- Foot of a robot arm: it carries the first joint and houses the incoming sockets and wires. 800 a year, indoors.
- Datum: centre of the underside, x forward, z up.
- Below: a 270 mm square plate with M12 threads on a 184 mm square and 8 mm dowels at x = ±96.
- Above: the joint's hub faces down at z = 104, with a 46 mm pilot, and twelve M6 threads and a 4 mm dowel on a 64 mm circle; the dowel stands 15° from +x toward -y. The lead of the joint's sensor comes down through the floor at x = -47. The joint is 142 mm across; a ring of screw heads, 165 mm across, reaches down to z = 158. A steel plate with its underside at z = 163 turns over the rim.
- Panels: rear 142 × 108 mm at x = -115, centred at z = 56; sides 112 × 68 mm at y = ±111, centred at z = 41; a round one below, 174 mm across.
- Loads at the hub: 600 N m tilting, 370 N m twisting.

The hub needs a stiff floor high inside a hollow box that is open on five sides. I sand cast it in A356 on one upright core, then machine the foot, the floor, the rim and the three panel faces. A die could not draw the room below the floor.

The floor grows from about 12.5 mm at the neck's wall to 20 mm under the hub screws, where the tilting moment enters. The neck is 170 mm inside, which clears the screw heads by 2.7 mm, and its wall is 6 mm at the rim. The rim stops at z = 162, 1 mm below the turning plate. A sand-cast edge at this height can be more than 1 mm out and would rub, so the rim is milled in the same clamping as the floor.

The foot is 20 mm thick under the M12 screws, with pockets above for the key. One dowel hole is round and the other a slot, so the second dowel only sets the angle. The thick floor is fed through thinner walls, so first castings need checking for porosity there.

The part in CadQuery (millimetres):

```python
"""Base."""

from math import cos, hypot, radians, sin
import cadquery as cq

SHOULDER_HEIGHT = 275
PITCH = {4: 0.7}
CLEAR = {6: 6.6, 12: 14}
DOWEL = 4
DOWEL_PLAY = 0.03
LEAD_IN = 0.5
WALL = 6
STOCK = 2  # cored openings are smaller than the machined ones by this
SEAM_PLATE, SEAM_GAP = 2, 1
MARK_WIDTH, MARK_DEPTH = 1.5, 3  # the zero marks on the two sides of each seam
HEAD_BARREL = 92
HEAD_MOUTH = 110
BASE_SECTIONS = ((0, 230, 224, 24), (78, 216, 214, 68), (118, 186, 186, 92))  # height, length, width, corner radius
BASE_ROOM = ((10, 216, 210, 26), (75, 205, 203, 62), (90, 193, 192, 73))
NECK_ROOM, WEB_BOSS = 85, (56, 82)  # the web thickens toward the hub between these radii
FOOT_HEIGHT, ANCHOR_SQUARE, ANCHOR_POCKET, ANCHOR_SPOT = 20, 184, 34, 32
FOOT_DOWEL, FOOT_DOWEL_SPAN = 8, 192
BOX_FACE, BOX_WIDTH, BOX_HEIGHT, BOX_EDGE = 115, 146, 113, 3
NECK_HOLES, NECK_HOLE_LEVEL = 42, 120  # two M4 threads for a cable clamp, above the connector box
SIDE_FACE, SIDE_WIDTH, SIDE_HEIGHT, SIDE_EDGE = 111, 118, 78, 2
REAR_SCREWS = (130, 49)
REAR_LEVEL = 56
REAR_WINDOW = (116, 80, 6.5)
SIDE_SCREWS = (100, 52)
SIDE_LEVEL = 41
SIDE_WINDOW = (86, 50, 11)
BOTTOM_OPENING, BOTTOM_COVER, BOTTOM_PCD, BOTTOM_RECESS = 148, 174, 162, 4.5
REAR_WINDOW_DROP = 4
HOUSING_WALL = 7
HUB_RISE = 6

# strain wave gear, size 32
BRIM, RING_H, SPLINE_H, COVER_H = 3, 22, 14, 10
POST_R = (85 + HOUSING_WALL) / 2

# torque sensor, size 32
RIM_H = 11
HUB_D, HUB_PCD, HUB_SCREW, HUB_SCREWS = 78, 64, 6, 12
PILOT_D = 46

SINK = 5  # of the flexspline's brim
FLANGE_PCD = 156  # motor housing
WEB = 20  # of the link that is screwed to the sensor's hub
SEAM_D = 186  # blue ring
PLUG_WINDOW = (24, 10)  # in each web, over the sensor board's socket

MOUTH = SHOULDER_HEIGHT - HEAD_MOUTH  # the mouth of the turning casting above, at z = 165
TOP = MOUTH - SEAM_PLATE - SEAM_GAP
NEAR = MOUTH - (BRIM + RING_H + SPLINE_H + COVER_H - SINK + RIM_H + HUB_RISE)  # upper face of the web
FAR = NEAR - WEB  # lower face of the web

XY = cq.Plane((0, 0, 0), (1, 0, 0), (0, 0, 1))
REAR_SEAT = cq.Plane((-BOX_FACE, 0, REAR_LEVEL), (0, -1, 0), (-1, 0, 0))
SIDE_SEATS = [cq.Plane((0, way * SIDE_FACE, SIDE_LEVEL), (-way, 0, 0), (0, way, 0)) for way in (1, -1)]


def turned(points):
    """The outline (radius, height) revolved about the z axis."""
    return cq.Workplane("XZ").polyline(points).close().revolve(360, (0, 0, 0), (0, 1, 0))


def rounded(width, length, corner):
    return cq.Sketch().rect(width, length).vertices().fillet(corner)


def block(at, width, length, corner, height, taper=0):
    return cq.Workplane(at).placeSketch(rounded(width, length, corner)).extrude(height, taper=taper)


def circle(r, count, first=0):
    return [(r * cos(radians(first + 360 * k / count)), r * sin(radians(first + 360 * k / count))) for k in range(count)]


def corners(width, length):
    return [(i * width / 2, j * length / 2) for i, j in ((1, 1), (-1, 1), (-1, -1), (1, -1))]


def drill(spots, d, z0, z1, at=XY):
    """Holes from height z0 to z1, as a body to cut away."""
    return cq.Workplane(at).workplane(offset=z0).pushPoints(spots).circle(d / 2).extrude(z1 - z0)


CENTRE = [(0, 0)]


def stacked(sections):
    outlines = [
        rounded(length, width, corner).moved(cq.Location(cq.Vector(0, 0, z)))
        for z, length, width, corner in sections
    ]
    return cq.Workplane("XY").placeSketch(*outlines).loft(ruled=True)


def anchor_pockets(width, z):
    reach = hypot(ANCHOR_SQUARE / 2, ANCHOR_SQUARE / 2)
    return (
        cq.Workplane("XY", origin=(0, 0, z))
        .polarArray(1.2 * reach, 45, 360, 4)
        .slot2D(0.4 * reach + width, width)
        .extrude(BOX_HEIGHT - z, taper=-1)
    )


def panel_boss(at, width, length, height, edge):
    return block(at, width, length, 2 * edge, height, taper=1).faces(">Z").edges().fillet(edge)


def base_skin():
    """As cast, with stock on the three panel faces; foot and rim are drawn finished, and the pattern needs stock there too."""
    rear = cq.Plane((26 - BOX_FACE, 0, 0), (1, 0, 0), (0, 0, 1))
    return (
        stacked(BASE_SECTIONS)
        .union(turned([(0, 100), (HEAD_BARREL + 0.5, 100), (HEAD_BARREL - 1, TOP), (0, TOP)]))
        .cut(anchor_pockets(ANCHOR_POCKET, FOOT_HEIGHT + STOCK))
        .union(panel_boss(XY, SIDE_WIDTH + 4, 2 * SIDE_FACE + 7, SIDE_HEIGHT - 1, SIDE_EDGE))
        .union(panel_boss(rear, 60, BOX_WIDTH + 2, BOX_HEIGHT, BOX_EDGE))
    )


def base_room():
    floor, ceiling = BASE_ROOM[0][0], BASE_ROOM[-1][0]
    boss = FAR - STOCK
    rear = cq.Plane((32 - BOX_FACE, 0, floor), (1, 0, 0), (0, 0, 1))
    return (
        stacked(BASE_ROOM)
        .cut(anchor_pockets(ANCHOR_POCKET + 2 * WALL + 1, 0))
        .union(block(rear, 50, BOX_WIDTH - 24, 6, ceiling - floor))
        .cut(turned([(0, boss), (WEB_BOSS[0], boss), (WEB_BOSS[1], ceiling), (0, ceiling)]))
        .union(drill(CENTRE, BOTTOM_OPENING, 0, floor + 1))
    )


def neck_room():
    """The room above the web, with the raised seat for the sensor's hub."""
    shelf = NEAR - 1.5
    return (
        cq.Workplane("XZ")
        .moveTo(0, TOP)
        .lineTo(NECK_ROOM, TOP)
        .lineTo(NECK_ROOM, shelf + 2)
        .tangentArcPoint((NECK_ROOM - 2, shelf), relative=False)
        .lineTo(HUB_D / 2 + 3, shelf)
        .lineTo(HUB_D / 2 + 1.5, NEAR)
        .lineTo(0, NEAR)
        .close()
        .revolve(360, (0, 0, 0), (0, 1, 0))
    )


BOTTOM_SCREWS = circle(BOTTOM_PCD / 2, 6, 30)
NECK_THREADS = [(way * NECK_HOLES / 2, NECK_HOLE_LEVEL - REAR_LEVEL) for way in (1, -1)], 4, HEAD_BARREL - BOX_FACE, NECK_ROOM - 4 - BOX_FACE


def rear_screws():
    width, step = REAR_SCREWS
    return [(way * width / 2, k * step) for way in (1, -1) for k in (-1, 0, 1)]


# casting, with the three panel faces machined
body = (
    base_skin()
    .cut(base_room())
    .cut(neck_room())
    .intersect(cq.Workplane("XY").box(2 * BOX_FACE + 20, 2 * SIDE_FACE, 400).translate((10, 0, 0)))
)

# rear panel: the threads' core holes are three pitches deeper
rear_window = cq.Plane((-BOX_FACE, 0, REAR_LEVEL - REAR_WINDOW_DROP), (0, -1, 0), (-1, 0, 0))
body = (
    body.cut(block(rear_window, *REAR_WINDOW, -12))
    .cut(drill(rear_screws(), 4, 0, -7.5, REAR_SEAT))
    .cut(drill(rear_screws(), 4 - PITCH[4], -7.5, -7.5 - 3 * PITCH[4], REAR_SEAT))
    .cut(drill(*NECK_THREADS, REAR_SEAT))
)

# side panels
for seat in SIDE_SEATS:
    body = body.cut(block(seat, *SIDE_WINDOW, -12)).cut(drill(corners(*SIDE_SCREWS), 4, 0, -13, seat))

# web: pilot bore, screw and dowel holes, threads of cable bracket and earth screw
pilot = turned([
    (0, FAR),
    (PILOT_D / 2, FAR),
    (PILOT_D / 2, NEAR - LEAD_IN),
    (PILOT_D / 2 + LEAD_IN, NEAR),
    (0, NEAR),
])
body = (
    body.cut(drill(CENTRE, 2 * POST_R + 9, FAR - STOCK - 1, FAR))
    .cut(pilot)
    .cut(drill(circle(HUB_PCD / 2, HUB_SCREWS), CLEAR[HUB_SCREW], FAR, NEAR))
    .cut(drill(circle(HUB_PCD / 2, 1, -180 / HUB_SCREWS), DOWEL + DOWEL_PLAY, FAR, NEAR))
    .cut(drill(circle(POST_R, 1), 4, FAR, NEAR))
    .cut(drill(circle(POST_R, 1, 45) + circle(POST_R, 1, -45), 3, FAR, NEAR))
)

# window for the sensor's lead, and the rim's zero mark
window = (
    cq.Workplane("XY", origin=(-(HUB_D / 2 + 8), 0, FAR - STOCK - 1))
    .slot2D(*PLUG_WINDOW, 90)
    .extrude(WEB + STOCK + 2)
)
mark_r0, mark_r1 = FLANGE_PCD / 2, SEAM_D / 2 + 1
mark_h = SEAM_PLATE + SEAM_GAP + MARK_DEPTH
zero_mark = (
    cq.Workplane("XY")
    .box(mark_r1 - mark_r0, MARK_WIDTH, mark_h)
    .translate(((mark_r0 + mark_r1) / 2, 0, MOUTH - mark_h / 2))
)
body = body.cut(window).cut(zero_mark)

# The second dowel only clocks the foot.
dowel_slot = (
    cq.Workplane("XY", origin=(-FOOT_DOWEL_SPAN / 2, 0, 0))
    .slot2D(3 + FOOT_DOWEL + 2 * DOWEL_PLAY, FOOT_DOWEL + 2 * DOWEL_PLAY)
    .extrude(BASE_ROOM[0][0])
)

# foot
body = (
    body.cut(drill(corners(ANCHOR_SQUARE, ANCHOR_SQUARE), CLEAR[12], 0, FOOT_HEIGHT))
    .cut(drill(corners(ANCHOR_SQUARE, ANCHOR_SQUARE), ANCHOR_SPOT, FOOT_HEIGHT, FOOT_HEIGHT + STOCK))
    .cut(drill(circle(FOOT_DOWEL_SPAN / 2, 1), FOOT_DOWEL + DOWEL_PLAY, 0, BASE_ROOM[0][0]))
    .cut(dowel_slot)
    .cut(drill(CENTRE, BOTTOM_COVER + 1, 0, BOTTOM_RECESS))
    .cut(drill(BOTTOM_SCREWS, 4, 0, BASE_ROOM[0][0]))
)

result = body
```
